Between the shoulder and the elbow of a robot arm a hollow link is needed, with the wires running through it. Two flanges face each other 279 mm apart; from each, a spigot 80.88 mm across reaches 25 mm inward. Measured from the shoulder flange's face, at 8 and 271 mm, each spigot has two opposite holes for 4 mm pins, at 0° and 180°, and ten M4 threads at the 30° steps between. The link bends under 111 N m at the shoulder, falling to 47 at the elbow, and under 330 N m in an emergency stop; it should add well under 1 mm to the sag of a tool 750 mm from its middle. The link carries a 48 V supply and must be earthed through the flanges. A rubber sleeve is slid over each end afterwards, so nothing may stand out there. The forearm folds past, which limits the outside to 100 mm. Yearly need: 1,500.

Stiffness matters more than strength here. A 6061-T6 tube of 87 mm outside and 80 mm bore has 802,000 mm⁴. Under the mean 79 N m it bends by 79,000 × 279 / (69,000 × 802,000) = 0.4 mrad, or 0.3 mm at the tool.

I start from extruded tube and turn it. Each end is bored to 81 mm for 26 mm, which leaves a 0.06 mm line of epoxy round the spigot. The wall is 3 mm there, and a 330 N m stop gives 330,000 / 16,070 = 21 MPa, or about 28 where the holes take a quarter of the wall.

The pin holes are reamed to 3.98 mm for a press fit. Pins and screws hold the tube while the bond cures and back it up later. The screw holes are countersunk, so the sleeves slide over flush heads. The outside is painted white, with the countersinks and pin holes masked: the epoxy insulates the tube, so its earth runs through the screws and pins, on bare metal.

CAD program (OpenSCAD, mm):

```openscad
// Upper arm tube.

$fn = 192;

UPPER_ARM = 425;
REACH = 66;
RIM = 7;
SCREW = 4;
SCREW_CLEAR = 4.5;
LEAD_IN = 0.5;
PIN_TIGHT = 0.02;
CROSS_PIN = 4;
CROSS_PIN_AT = 15;
UPPER_D = 87;
UPPER_BORE = 80;
UPPER_SEAT = 81;
SPIGOT = 25;
UPPER_SPAN = UPPER_ARM - 2 * REACH;
UPPER_LENGTH = UPPER_SPAN - 2 * RIM;
EDGE = 0.4;  // chamfer of the outer edges
HOLE_DEPTH = 4;
eps = 0.1;

module radial(angles, radius, z)
    for (a = angles)
        rotate([0, 0, a]) translate([radius, 0, z]) rotate([0, 90, 0]) children();

module drill(d, depth)
    translate([0, 0, -depth]) cylinder(d = d, h = depth + eps);

module countersink(d)
    translate([0, 0, -d / 2]) cylinder(r1 = 0, r2 = d / 2 + LEAD_IN, h = d / 2 + LEAD_IN);

module tube_outline(d, bore, seat, length) {
    deep = SPIGOT + 1;
    polygon([
        [seat / 2, LEAD_IN], [seat / 2 + LEAD_IN, 0],
        [d / 2 - EDGE, 0], [d / 2, EDGE],
        [d / 2, length - EDGE], [d / 2 - EDGE, length],
        [seat / 2 + LEAD_IN, length], [seat / 2, length - LEAD_IN],
        [seat / 2, length - deep], [bore / 2, length - deep - 1],
        [bore / 2, deep + 1], [seat / 2, deep]
    ]);
}

// Ten screws and the two pins share a ring of twelve places.
module upper_tube_holes()
    for (z = [CROSS_PIN_AT - RIM, UPPER_LENGTH - CROSS_PIN_AT + RIM]) {
        radial([0, 180], UPPER_D / 2, z)
            drill(CROSS_PIN - PIN_TIGHT, HOLE_DEPTH);
        radial([for (angle = [0:30:330]) if (angle % 180 != 0) angle], UPPER_D / 2, z) {
            drill(SCREW_CLEAR, HOLE_DEPTH);
            countersink(2.24 * SCREW);
        }
    }

difference() {
    rotate_extrude() tube_outline(UPPER_D, UPPER_BORE, UPPER_SEAT, UPPER_LENGTH);
    upper_tube_holes();
}
```
